In a docking station's base, two mains leads of 2.2 mm and two signal leads of 1.1 mm must cross a room with water pumps and hoses without ever getting wet. The room's two walls stand 124 mm apart between centres and are about 1.7 mm thick at the crossing; each has a slot, open at the top, with a round bottom 10.06 mm wide centred 5 mm under the roof plate that later closes the room. What is wanted is the passage for these leads, 30,000 times a year.

A plain tube, with some sealant round it, does the whole job, so it is sawn from extruded stock and needs no mould. The leads carry mains voltage, which calls for flame-retardant ABS.

The outside is 10 mm. It drops into the slots from above, with 0.06 mm left for adhesive, and its top comes level with the roof's underside. The 1 mm wall leaves a bore of 8 mm. The four leads fill about a fifth of that, so they can be threaded through easily.

At 136 mm long, the tube stands about 5 mm out of each wall. Water that runs down a wall therefore passes round the tube and not into its mouth.

The tube alone does not shut the slots. Above its middle it curves away from their sides, and leaves two corners open in each wall, each about 5 mm wide at the roof and nearly 6 mm² in area. Spray from a burst hose could pass there and wet the mains leads beyond the wall. All four corners are therefore filled with neutral-cure silicone, through the wall's full thickness and flush with its top, before the roof plate goes on. The silicone is applied in place, so the model below shows the tube alone.

The part in CadQuery (millimetres):

```python
"""Conduit. Takes two mains leads and two signal leads across the pumps' room.
Drawn upright: z runs along the tube, which lies level in the base, and WET_WALLS gives the middles of the room's two walls on z.
Silicone fills the corners that the tube leaves open in the walls' slots; it is not drawn."""

import cadquery as cq

WET_WALLS = (-95.2, 28.8)
CONDUIT_D = 10
CONDUIT_WALL = 1

d = CONDUIT_D
wall = CONDUIT_WALL
z0 = WET_WALLS[0] - 6
z1 = WET_WALLS[1] + 6

result = (
    cq.Workplane("XY", origin=(0, 0, z0))
    .circle(d / 2)
    .circle(d / 2 - wall)
    .extrude(z1 - z0)
)
```
